A child's gamepad gets a contrasting inlay on the front of its left handle, so that damp hands don't slip.

Datum: the lamp in the middle of the face; x to the right, y toward the aerial, z out of the face. The inlay lies in a recess 0.95 mm deep that follows the handle's curved skin; take that surface from the front shell's data. In plan, taken at z -45, the recess has corners at (-48.8, 4), (-52.5, -14), (-56, -31), (-57.5, -49), (-72, -49), (-72, 26) and (-56.5, 15.5), and its edge opens by 0.6 degrees toward the face. Outside, it ends at the seam with the back shell, where the skin reaches x -64.5. The back shell has five ribs that meet the seam near y 3, -5.5, -14, -22 and -29.5. There its skin stands 0.3 mm outside the front's, and its ribs 0.6 mm proud of that.

It sees only hand pressure and sweat. One per gamepad, 100,000 a year.

The recess fixes the underside and the outline, so what is left to choose is thickness, texture and fit.

The sheet is about 1 mm thick and stands 0.1 mm above the surrounding skin, so its edge reads as a clean line. Its outline is 0.1 mm smaller than the recess all round, and it stops 0.05 mm short of the seam, so that it can't hold the two shells apart.

For grip it has five wedge-shaped ribs across the handle, 0.5 mm proud. They widen outward from about 2 to 3.5 mm, and lie in line with those on the back shell, so that each rib runs on across the seam. Fingers still feel a small step there: these ribs reach 0.6 mm above the front's skin and the back's 0.9 mm, so the back's stand 0.3 mm higher.

I mould it in ABS and glue it in, as clips would need more depth than 0.95 mm. Edges and rib flanks lean by about 0.6 degrees along the direction of the face, so the mould opens straight and needs no slide.

The model, in FreeCAD:

```python
"""Left grip."""

import math
import FreeCAD as App
import Part
from FreeCAD import Vector


def tan(degrees):
    return math.tan(math.radians(degrees))


def both_sides(half):
    """A closed outline from its right half, which runs from the aerial's side round to the player's."""
    return [*half, *[(-p[0], *p[1:]) for p in half[::-1] if p[0]]]


def unit(v):
    return Vector(v).normalize()


def polygon_face(corners):
    return Part.Face(Part.makePolygon([*corners, corners[0]]))


def sewn_solid(faces):
    """The solid that the faces enclose."""
    skin = Part.makeCompound(faces)
    skin.sewShape(1e-4)
    return Part.makeSolid(skin.Shells[0])


def grown(outline, by):
    """The polygon with every side moved outward."""
    turn = math.copysign(1, sum(a[0] * b[1] - a[1] * b[0] for a, b in zip(outline, outline[1:] + outline[:1])))
    corners = []
    for k, corner in enumerate(outline):
        before, here, after = Vector(*outline[k - 1]), Vector(*corner), Vector(*outline[(k + 1) % len(outline)])
        n, m = (unit(way).cross(Vector(0, 0, turn)) for way in (here - before, after - here))
        moved = here + (n + m) * (by / (1 + n.dot(m)))
        corners.append((moved.x, moved.y))
    return corners


def drafted(outline, z0, z1, draft):
    """A prism that has the outline at z0 and narrows toward z1; a negative draft widens it."""
    a = [Vector(x, y, z0) for x, y in outline]
    b = [Vector(x, y, z1) for x, y in grown(outline, -abs(z1 - z0) * tan(draft))]
    sides = [(a[k - 1], a[k], b[k], b[k - 1]) for k in range(len(a))]
    return sewn_solid([polygon_face(corners) for corners in (a, b, *sides)])


def across(profile, x0, x1):
    """A side profile (y, z) drawn out from x0 to x1."""
    return polygon_face([Vector(x0, y, z) for y, z in profile]).extrude(Vector(x1 - x0, 0, 0))


PAD_BACK_Z = -31
INLAY = 0.95
PAD_SEAM = [(-60, -50), (-44, -32), (-30, -20), (-15, -10), (60, -10)]  # y, z
PAD_ROWS = [((0, 38.5), (0, 32), (0, 31), 7, 14, 0), ((12, 38.5), (11, 32), (10, 31), 7, 14, 0), ((22, 39), (21, 32.5), (20, 31.5), 7, 15, 0), ((31, 41.5), (30, 34.4), (29, 34), 6, 18, 0),
            ((43, 38), (40, 33.5), (39, 32), 6, 19, 0), ((52, 27.5), (48.3, 26), (45, 23), 7, 18, 0), ((56.5, 14), (50.6, 16), (44, 13), 7, 12, 0), ((61, -4), (49, 7), (41, 3), 8, 11, 0),
            ((64.5, -22), (46.5, 1), (39.5, -3), 11, 12, 0), ((63.5, -37), (44, -3), (38, -6.5), 16, 10, 2), ((55.5, -43.5), (41, -6), (36.5, -9.5), 19, 9, 4), ((45.5, -38), (37.5, -8.5), (35, -11.5), 15, 9, 2),
            ((38, -26), (33, -11), (32.5, -13.5), 10, 11, 0), ((31, -19), (26, -14), (28, -14.8), 7, 15, 0), ((18, -18.6), (16, -15), (17, -14.8), 7, 15, 0), ((0, -18.6), (0, -14.5), (0, -14.8), 7, 15, 0)]
GRIP_PLAN = [(48.8, 4), (52.5, -14), (56, -31), (57.5, -49), (72, -49), (72, 26), (56.5, 15.5)]


def pad_seam_z(y):
    (y0, z0), (y1, z1) = next(span for span in zip(PAD_SEAM, PAD_SEAM[1:]) if y <= span[1][0])
    return z0 + (z1 - z0) * (y - y0) / (y1 - y0)


def closed_spline(points):
    curve = Part.BSplineCurve()
    curve.interpolate(Points=points, PeriodicFlag=True, Parameters=[float(k) for k in range(len(points) + 1)])
    return Part.Wire([curve.toShape()])


def pad_skin(way, inset=0):
    """The front (1) or back (-1) as one solid that reaches past the seam; with inset, what lies that far inside it."""
    ribs, rims = [], both_sides([row[0] for row in PAD_ROWS])
    for k, (rim, face, back, rise, drop, swell) in enumerate(PAD_ROWS):
        edge = Vector(*rim, pad_seam_z(rim[1]) - way * 2)
        flat = Vector(*face, 0) if way > 0 else Vector(*back, PAD_BACK_Z)
        run = Vector(flat.x - edge.x, flat.y - edge.y, 0)
        along = Vector(*rims[k + 1]) - Vector(*rims[k - 1])
        poles = [edge,
                 edge + unit(run) * 0.6 + Vector(0, 0, 2 + rise if way > 0 else -2 - drop),
                 flat - run * 0.5 - Vector(0, 0, swell if way < 0 else 0),
                 flat]
        inward, down = unit(along.cross(Vector(0, 0, 1))) * inset, Vector(0, 0, -way * inset)
        ribs.append([pole + inward * a + down * b for pole, (a, b) in zip(poles, ((1, 0), (1, 0.5), (0.5, 1), (0.2, 1)))])
    ribs += [[Vector(-p.x, p.y, p.z) for p in rib] for rib in ribs[-2:0:-1]]
    rings = []
    for t in (k / 8 for k in range(9)):  # on Bezier curves from rim to flat
        weights = [math.comb(3, n) * t ** n * (1 - t) ** (3 - n) for n in range(4)]
        rings.append([sum((pole * w for pole, w in zip(rib, weights)), Vector()) for rib in ribs])
    foot = [Vector(p.x, p.y, -60 if way > 0 else 20) for p in rings[0]]
    wires = [closed_spline(ring) for ring in [foot, *rings]]
    wall = Part.makeLoft(wires[:2], False, True)
    dome = Part.makeLoft(wires[1:], False, False, False, 8)
    return sewn_solid([Part.Face(wires[0]), *wall.Faces, *dome.Faces, Part.Face(wires[-1])])


def before_pad_seam(lift=0):
    return across([*[(y, z + lift) for y, z in PAD_SEAM], (60, 40), (-60, 40)], -90, 90)


def grip_ribs(way, inner):
    """Wedges that lie across the right handle, for the ribs of its front (1) or back (-1)."""
    wedge = lambda y: [(inner - y / 5, y - 1.2), (70, y - 1.5), (70, y + 4.2), (inner - y / 5, y + 1.8)]
    return [drafted(wedge(y), -way * 45 - 20, way * 25 - 20, 0.55) for y in (3, -5.5, -14, -22, -29.5)]


side = -1

rib_skin = pad_skin(1, -0.6)
grip = pad_skin(1, -0.1).fuse([rib.common(rib_skin) for rib in grip_ribs(1, 51)])
grip = grip.common(drafted(grown(GRIP_PLAN, -0.1), -45, 5, -0.6))
grip = grip.common(before_pad_seam(0.05))
grip = grip.cut(pad_skin(1, INLAY - 0.03)).removeSplitter()
if side < 0:
    grip = grip.mirror(Vector(0, 0, 0), Vector(1, 0, 0))

result = grip
Part.show(result)
```
